Wanted: the insulating seat under a ring autotransformer in an oil-filled tank. It lies on a flat steel base plate, which is z = 0 here, and keeps the live winding off the steel.

A steel post, 36 mm in diameter, stands on the axis and centres the seat. The ring rests on a rubber pad, 138 mm inside and 154 mm outside, squeezed to 4 mm. The wound ring has a bore of 125 mm and must be kept central. Outside the pad, its turns hang 1 mm lower than the face on the pad. They carry up to 277 V and must stay 5 mm from steel.

The base plate has six 8 mm oil holes at radius 29 and two 4.5 mm holes at radius 52, in line with two of the oil holes. Cooling oil must get up into the ring's bore. Ring and clamping press down with about 1.9 kN. The oil reaches 85 °C. We build 600 a year.

Phenolic laminate insulates in oil, stands 85 °C and needs no tooling, which suits 600 a year. The seat is milled from plate as a disc with a spigot.

The disc is 160 mm across, so the whole pad lies on it with 3 mm to spare. It is 4 mm thick. With the 4 mm pad, less the 1 mm by which the outer turns hang lower, they stay 7 mm above the steel. Pressure is no concern: 1,900 N on the pad's 3,670 mm² is 0.5 MPa, and the base plate backs the disc under the whole pad.

The spigot is 124 mm in diameter and 8 mm high. It reaches past the pad into the ring's bore and leaves 0.5 mm all round at its top edge. The 36.3 mm bore fits the post, so ring and post share an axis.

The disc would close the ring's bore from below, so six 8 mm holes continue those in the base. Two M4 threads take screws from underneath and keep the holes in line.

The model, in CadQuery:

```python
"""Coil seat."""

import cadquery as cq

RING_ID = 142
FORM_PLAY = 1  # between the ring's core and the plastic form under its turns
FORM_ID = RING_ID - 2 * FORM_PLAY
FORM_T = 3
WIRE_IN = 4.5
SEAT_D = 160
SEAT_T = 4
SPIGOT_H = 8
POST_D = 36

WINDING_BORE = FORM_ID - 2 * (FORM_T + WIRE_IN)

seat = (
    cq.Workplane("XY")
    .circle(SEAT_D / 2)
    .extrude(SEAT_T)
    .faces(">Z")
    .workplane()
    .circle((WINDING_BORE - 1) / 2)
    .extrude(SPIGOT_H)
)
seat = seat.faces(">Z").workplane().hole(POST_D + 0.3)
# Oil holes
seat = seat.faces(">Z").workplane().polarArray(29, 0, 360, 6).hole(8)
# Seat screws
seat = seat.faces(">Z").workplane().polarArray(52, 0, 360, 2).hole(4)

result = seat
```
